The battery bay of a small hand-launched aircraft needs a lid that lifts off at every battery change. 5,000 a year.

Positions in mm from the wing root's leading edge on the centreline: x sideways, y aft, z up.

- Pod rim: z 10 from y -70 to -28, rising to 19 at y -4, then level to y 81. Bay walls at x ±25.
- Rebates in the front rim reach x ±27.8 from y -54.3 to -37.7, 5.5 deep.
- Outside flush with the pod: half width 37.3 and top 24.5 at y -70; 39 and 37 at y 55.
- Magnets, 6 x 2, meet a pair in the rim at x ±31, y -32.
- It carries a latch case 12 wide, y 31 to 77, floor at z 30, open upward. The hook below sweeps x ±4.2, y 46 to 72.
- Air lifts it with 5 N; a hand may press it shut with 20 N.
- Light, and unharmed when dropped.

The lid must be light, survive drops and locate itself on a stepped rim. Bead foam, steam moulded, does this in one piece; the mould parts along the stepped lower edge.

The roof is 5.5 mm thick. The hollow stops about 25 mm from the centreline, which leaves broad sides to rest on the rim and to hold the magnets in pockets 2 mm deep. Around the latch the foam stays solid: 4 mm under the case and at least 3 mm beside it, with a slot 10 mm wide for the hook.

Magnets alone would let the lid slide sideways. Four lips, 5 mm deep, therefore drop inside the rim, two in the front rebates and two between the bay walls, with 0.3 mm of play. Their tips narrow by 1 mm a side over the last 2.5 mm, so they find their places. At the front and rear seams the lid stops at least 0.3 mm short of its neighbours.

The model, in build123d:

```python
"""Hatch."""

import math
from bisect import bisect
from itertools import accumulate
from build123d import *

DRAFT = 1
GLUE = 0.05
NOSE_Y, JOINT_Y, POD_END = -131, -70, 208
NOSE = [(NOSE_Y, 22.5, 4.5, 28), (-129.5, 25.5, 7, 32), (-125, 27.5, 8.5, 37.5), (-115, 30.5, 11.5, 44),
        (-100, 33.5, 16.5, 50), (-85, 35.8, 20.5, 53.5), (JOINT_Y, 37.3, 24.5, 55.5)]
POD = [NOSE[-1], (-30, 38.8, 32.5, 58), (10, 39, 36, 58), (55, 39, 37, 58), (100, 39, 34.5, 55), (125, 37, 31.5, 50),
       (150, 33, 27, 42), (180, 25, 19.5, 29), (POD_END, 12.5, 11.5, 13)]
POD_FULL = (4, 5)
BAY_HALF = 25
FRONT_RAIL_Z, RAIL_Z, RAMP_Y, HATCH_END, HATCH_WALL, SEAM = 10, 19, (-28, -4), 81, 5.5, 0.3
LIP_DEEP, FRONT_LIP, REAR_LIP = 5, (22, 27.5, -54, -38), (20.5, BAY_HALF - SEAM, 38, 62)  # x and y of the lips that key the hatch
MAGNET_D = 6
MAGNET_T = 2
MAGNET_X = 31
MAGNET_Y = -32
LATCH_TOP, LATCH_Y, LATCH_W, LATCH_DEEP, LATCH_WALL, LATCH_TRAVEL = 37.2, (31, 77), 12, 7.2, 1.2, 4
LATCH_POST_Y = 55
LATCH_POST_L = 10
SHOULDER_L = 22
ON = (Align.CENTER, Align.CENTER, Align.MIN)
SIDES = (1, -1)


def tan(degrees):
    return math.tan(math.radians(degrees))


def oblong(x0, x1, y0, y1):
    return [(x0, y0), (x1, y0), (x1, y1), (x0, y1)]


def grown(points, by):
    turn = math.copysign(1, sum(a[0] * b[1] - a[1] * b[0] for a, b in zip(points, points[1:] + points[:1])))
    normals = [Vector(b[1] - a[1], a[0] - b[0]).normalized() * turn for a, b in zip(points, points[1:] + points[:1])]
    return [Vector(*p) + (m + n) * (by / (1 + m.dot(n))) for p, m, n in zip(points, normals[-1:] + normals, normals)]


def prism(points, z0, z1, draft=0, plane=Plane.XY):
    """The outline, true at height 0, drawn out from z0 to z1; its walls lean outward from height 0 by the draft."""
    levels = [z0, 0, z1] if z0 < 0 < z1 and draft else [z0, z1]
    return Solid.make_loft([Wire.make_polygon([plane.from_local_coords((p.X, p.Y, z)) for p in grown(points, abs(z) * tan(draft))]) for z in levels], ruled=True)


def pocket(points, floor, mouth, draft=DRAFT, plane=Plane.XY):
    """The outline, true at its floor, widening toward its mouth."""
    return prism(points, *sorted((0, mouth - floor)), draft, plane.offset(floor))


def nosed(points, tip, root, lead, length, draft=DRAFT, plane=Plane.XY):
    """A tongue that thickens toward its root, and narrows by lead over the last length of its tip."""
    neck = tip + math.copysign(length, root - tip)
    levels = ((tip, -lead), (neck, 0), (root, abs(root - neck) * tan(draft)))
    return Solid.make_loft([Wire.make_polygon([plane.from_local_coords((p.X, p.Y, z)) for p in grown(points, by)]) for z, by in levels], ruled=True)


def arch(x, y, half, high, full):
    """Half a superellipse from side to side, which leans in from the parting plane by the draft."""
    lean = tan(1.5 * DRAFT) * abs(high)
    turns = [k * math.pi / 400 for k in range(401)]
    rise = [math.sin(t) ** (2 / full) if 0 < k < 400 else 0 for k, t in enumerate(turns)]
    fine = [Vector(x + (half - lean * r) * math.copysign(abs(math.cos(t)) ** (2 / full), math.cos(t)), y, high * r) for t, r in zip(turns, rise)]
    run = [0, *accumulate((b - a).length for a, b in zip(fine, fine[1:]))]
    spots = [(bisect(run, s := run[-1] * k / 12) - 1, s) for k in range(1, 12)]
    points = [fine[0], *(fine[i] + (fine[i + 1] - fine[i]) * ((s - run[i]) / (run[i + 1] - run[i])) for i, s in spots), fine[-1]]
    ways = [Vector(-lean, 0, way * high).normalized() * (run[-1] / 12) for way in SIDES]
    return Edge.make_spline(points, ways, parameters=list(range(13)), scale=False)


def even(rows, count):
    """Rows at even steps, on curves that pass through the given ones and never overshoot them."""
    steps = [math.hypot(b[0] - a[0], max(abs(v - u) for u, v in zip(a[1:], b[1:]))) for a, b in zip(rows, rows[1:])]
    rates = [[(v - u) / h for u, v in zip(a, b)] for a, b, h in zip(rows, rows[1:], steps)]
    slopes = [rates[0], *([2 * p * q / (p + q) if p * q > 0 else 0 for p, q in zip(a, b)] for a, b in zip(rates, rates[1:])), rates[-1]]
    out = []
    for i in range(count):
        s, k = i * sum(steps) / (count - 1), 0
        while k < len(steps) - 1 and s > steps[k]:
            s, k = s - steps[k], k + 1
        t, h = s / steps[k], steps[k]
        out.append([(1 + 2 * t) * (1 - t) ** 2 * a + t * (1 - t) ** 2 * h * p + t * t * (3 - 2 * t) * b + t * t * (t - 1) * h * q
                    for a, b, p, q in zip(rows[k], rows[k + 1], slopes[k], slopes[k + 1])])
    return out


def hull(rows, side=0, full=(2, 2), inset=0, x=0, count=14):
    """A smooth body along Y through rows of y, half width, top and bottom; side gives what lies above or below the chord plane."""
    wires = []
    for y, half, top, bottom in even(rows, count):
        edges = [arch(x, y, half - inset, top - inset, full[0]), arch(x, y, half - inset, inset - bottom, full[1])]
        wires.append(Wire([edges[side < 0], Edge.make_line(edges[0] @ 0, edges[0] @ 1)] if side else edges))
    return Solid.make_loft(wires)


HATCH_LINE = [(JOINT_Y - 1, FRONT_RAIL_Z), (RAMP_Y[0], FRONT_RAIL_Z), (RAMP_Y[1], RAIL_Z), (HATCH_END, RAIL_Z)]
LATCH_FLOOR = LATCH_TOP - LATCH_DEEP
SPRING_Y = (LATCH_Y[0] + LATCH_WALL, LATCH_POST_Y - LATCH_POST_L / 2)


def hatch_room(gap=0, lean=1):
    """All that lies above the hatch line and ahead of the hatch's end."""
    front, *others = HATCH_LINE
    end, top = HATCH_END - gap, RAIL_Z + 30
    return prism([front, *((y - gap, z) for y, z in others), (end + lean * 30 * tan(DRAFT), top), (front[0], top)], -60, 60, plane=Plane.YZ)


def lip_outline(lip, side, gap=0):
    return oblong(*sorted((side * (lip[0] - gap), side * (lip[1] + gap))), lip[2] - gap, lip[3] + gap)


def hatch_lips():
    """Two lips drop into rebates of the front rails, two between the bay's walls."""
    return [nosed(lip_outline(lip, side), rail - LIP_DEEP, rail + 13.5, 1, 2.5, DRAFT / 2) for lip, rail in ((FRONT_LIP, FRONT_RAIL_Z), (REAR_LIP, RAIL_Z)) for side in SIDES]


def latch_outline(gap=0):
    return oblong(-LATCH_W / 2 - gap, LATCH_W / 2 + gap, LATCH_Y[0] - gap, LATCH_Y[1] + gap)


def hatch_hollow(more=0):
    rows = [(y, BAY_HALF + 1, top - HATCH_WALL, bottom) for y, half, top, bottom in [(JOINT_Y + 8, 36, 25, 50), *POD[1:4], (HATCH_END + 4, 39, 35.5, 50)]]
    return hull(rows, 0, POD_FULL, -more, count=10) & prism(oblong(-40, 40, JOINT_Y + 10, HATCH_END - 4), -1, 40, -DRAFT)


with BuildPart() as hatch:
    add(hull(POD, 1, POD_FULL, count=20))
    add(hatch_room(SEAM, -1), mode=Mode.INTERSECT)
    add(pocket(oblong(-60, 60, JOINT_Y - 5, JOINT_Y + SEAM), 0, 40), mode=Mode.SUBTRACT)
    add(hatch_hollow() - pocket(latch_outline(3), LATCH_FLOOR - 4, 45), mode=Mode.SUBTRACT)
    add(hatch_lips())
    # Seat of the latch guide, and the hole for the hook
    add(pocket(latch_outline(GLUE), LATCH_FLOOR, 45), mode=Mode.SUBTRACT)
    add(pocket(oblong(-5, 5, SPRING_Y[1] - LATCH_TRAVEL - 1, SPRING_Y[1] + SHOULDER_L + 1), RAIL_Z, LATCH_FLOOR + 1), mode=Mode.SUBTRACT)
    with Locations(*((side * MAGNET_X, MAGNET_Y, FRONT_RAIL_Z) for side in SIDES)):
        Cylinder(MAGNET_D / 2 + GLUE, MAGNET_T, align=ON, mode=Mode.SUBTRACT)

result = hatch.part
```
